A water jet bar is set to any angle by hand and then clamped at both ends. At each end a 30 mm stub passes through a 38 mm wide steel head, with a 40 mm collar against the head's inner face. On both faces the bore opens to 32 mm, and the stub ends 0.5 mm below the outer face with an M12 thread. This part, 80 a year, must let one screw draw the collar tight. Recoil of the jets tries to turn each end with about 1.5 N m. The robot pushes through wire and rags under water, so nothing should catch.

The cap has to bear on the head and never on the stub, or the screw would clamp nothing. A plain disc does that, because the stub ends 0.5 mm short of it. At 40 mm across it covers the 32 mm mouth and bears on a ring 4 mm wide.

Friction holds the angle. Even a modest 5 kN in the screw gives 5,000 x 0.15 x 0.018 = 13.5 N m under the stub's collar alone, nine times the recoil. The collar bears on a ring as wide as the cap's. The cap's own friction reaches the stub only through the screw's thread, and isn't counted.

The screw is countersunk, so that rags find no head to hang on. An M12 countersunk head needs almost 7.5 mm of depth, which sets the thickness at 8 mm. The disc is turned from 316 bar, with a 13.5 mm hole and a 0.5 mm chamfer round the outer rim.

The model, in FreeCAD:

```python
"""Head cap."""

import FreeCAD as App
import Part
from FreeCAD import Vector

CLEAR = {3: 3.4, 4: 4.5, 5: 5.5, 6: 6.6, 8: 9, 10: 11, 12: 13.5, 16: 17.5}
LEAD_IN = 0.5

CAP_T = 8


def sunk(size, depth, below=0):
    """A clearance hole with the seat of an ISO 10642 head."""
    hole = Part.makeCylinder(CLEAR[size] / 2, depth, Vector(0, 0, -depth))
    mouth = 1.12 * size + below
    seat = Part.makeCone(0, mouth, mouth, Vector(0, 0, -mouth))
    return hole.fuse(seat)


cap = Part.makeCylinder(20, CAP_T)
rim = [e for e in cap.Edges if abs(e.CenterOfMass.z - CAP_T) < 1e-4]
cap = cap.makeChamfer(LEAD_IN, rim)

result = cap.cut(sunk(12, CAP_T).translated(Vector(0, 0, CAP_T))).removeSplitter()
Part.show(result)
```
